- Holds a vertical stepper motor over a ball screw, shaft down.
- Datum: the screw's axis, and the top of the machine plate below.
- Motor: NEMA 34, 86 mm square, 4.7 kg, up to 8.5 N m. Four M6 screws on a 69.6 mm square come from above through its 9 mm flange. Its pilot is 73 mm across and 2 mm high; the shaft reaches 37 mm below the mounting face.
- Supports: two upright bars, 15 mm wide and 90 mm deep, centred 60.5 mm to each side, with tops 59 mm above the datum. M6 screws, 30 mm in front of and behind the axis, run down through them into the machine plate.
- Coupling: its bore for the motor's shaft runs from 36 to 56 mm above the datum.
- The ball screw's own bearings take the lift's thrust.
- 100 a year.

The shaft decides the thickness. On a 15 mm plate the motor's face is 74 mm up and the shaft's tip at 37 mm, 1 mm above the coupling's floor. A 14 mm plate would let it touch.

I mill the plate from 6061, 136 × 100 × 15 mm, in two set-ups. The width ends flush with the supports' outer faces.

A 73 mm hole takes the motor's pilot, and four M6 threads on the 69.6 mm square hold its flange. Nearly 10 mm of metal remains between hole and threads. Four counterbored holes take the long screws through the supports. They lie 12 mm outside the motor's body, so they can be loosened with the motor in place to let it settle on the coupling.

The torque is light work: 8.5 N m over four screws 67 mm from the axis is about 32 N each.

The model, in CadQuery:

```python
"""Motor plate. The origin lies on the screw's axis, at the plate's underside, 59 mm above the brief's datum; z runs up."""

import cadquery as cq

CLEAR = {3: 3.4, 4: 4.5, 5: 5.5, 6: 6.6, 8: 9, 10: 11, 12: 13.5}  # clearance holes, ISO 273 medium
COUNTERBORE = {3: (6.5, 3.5), 4: (8, 4.5), 5: (10, 5.5), 6: (11, 7), 8: (15, 9), 10: (18, 11)}  # for ISO 4762 heads

CHEEK_X = 60.5
CHEEK_SCREWS = [(x, y) for x in (-CHEEK_X, CHEEK_X) for y in (-30, 30)]
MOTOR_PLATE, MOTOR_PILOT = (136, 100, 15), 73  # NEMA 34
MOTOR_SCREWS = [(x, y) for x in (-34.8, 34.8) for y in (-34.8, 34.8)]

w, d, t = MOTOR_PLATE
plate = (
    cq.Workplane("XY")
    .box(w, d, t, centered=(True, True, False))
    .edges("|Z")
    .fillet(2)
    .faces(">Z")
    .workplane(origin=(0, 0, t))
    .hole(MOTOR_PILOT)
    .pushPoints(MOTOR_SCREWS)
    .hole(6)
    .faces(">Z")
    .workplane(origin=(0, 0, t))
    .pushPoints(CHEEK_SCREWS)
    .cboreHole(CLEAR[6], *COUNTERBORE[6])
)

result = plate
```
